We want to soften the rotor vibration, roughly 85 to 130 Hz, that reaches a drone's camera. The camera, 1.5 kg with its gimbal, hangs on two 12 mm tubes, and each tube passes through two hangers with a plain 16 mm bore, 8 mm wide, bevelled 0.4 mm at each end. Design the soft piece that sits between tube and hanger.

It must stay in the hanger when the tube is pushed through lengthwise at assembly, with a little soap, and afterwards hold the tube without rattle. The tube's axis is 11.5 mm below a flat deck, which the piece must not touch. It carries up to 31 N downward in flight and, briefly, 100 N upward in a hard landing. Expect sun and outdoor air for years. Four go into each craft, so 20,000 a year.

Sun and outdoor air point to EPDM, pressed in a mould that parts in the middle plane. The flanges are soft enough to strip out of it.

The shape is a grommet. Its neck is 16.1 mm outside and its bore 11.8 mm, a free wall of 2.15 mm. Between tube and hanger there is 2.0 mm, so the rubber is squeezed by 7% and cannot rattle. Such a thin wall is too stiff to soften the vibration. Even in EPDM of 40 Shore A a ring gives at least 190 N/mm across the tube, so the 1.5 kg camera on four of them resonates at 113 Hz or higher, amid the rotors' 85 to 130 Hz or above them, and shakes more, not less. Softening starts only with a resonance below 85 / 1.41 = 60 Hz, which is 53 N/mm a ring. So the ring only holds the tube, and the designer of the camera's mount is asked for four soft dampers between tubes and camera, of about 10 N/mm each. They bring the resonance to about 26 Hz, where 1 / ((85 / 26)² - 1), about a tenth, of the vibration at 85 Hz passes, and less of the faster. The softening rests on these dampers alone: without them the mount doesn't meet the need. How much vibration still reaches the camera is to be tested.

A flange on each side, 19.6 mm across and 2 mm thick, laps the hanger's bore by 1.8 mm, 1.4 mm of it beyond the bevel, and keeps the ring in place as the tube pushes through. It stays 1.7 mm below the deck. Under each flange the bore opens to 12.8 mm, which leads the tube in from either end.

In a hard landing, 100 N over 12 × 8 mm is about 1 MPa, for a moment only.

CAD program (FreeCAD, mm):

```python
"""Rail ring. A grommet: its flanges keep it in the hanger, and its bore opens under them to lead the rail in."""

import FreeCAD as App
import Part
from FreeCAD import Vector

LEAD_IN = 0.4
RAIL_D = 12
HANGER_BORE = 16
HANGER_W = 8
RING_OUTSIDE, RING_BORE = HANGER_BORE + 0.1, RAIL_D - 0.2  # the wall is squeezed by 7%
RING_FLANGE = (19.6, 2)  # diameter and thickness


def turned(profile):
    """A solid of revolution about z from (radius, z) points."""
    points = [Vector(r, 0, z) for r, z in profile]
    face = Part.Face(Part.makePolygon(points + points[:1]))
    return face.revolve(Vector(0, 0, 0), Vector(0, 0, 1), 360)


(flange, thick), end = RING_FLANGE, HANGER_W / 2
half = [(RING_BORE / 2, end), (RAIL_D / 2 + LEAD_IN, end + thick), (flange / 2 - 0.8, end + thick), (flange / 2, end + thick - 0.8), (flange / 2, end), (RING_OUTSIDE / 2, end)]

result = turned([*half, *((r, -z) for r, z in half[::-1])])
Part.show(result)
```
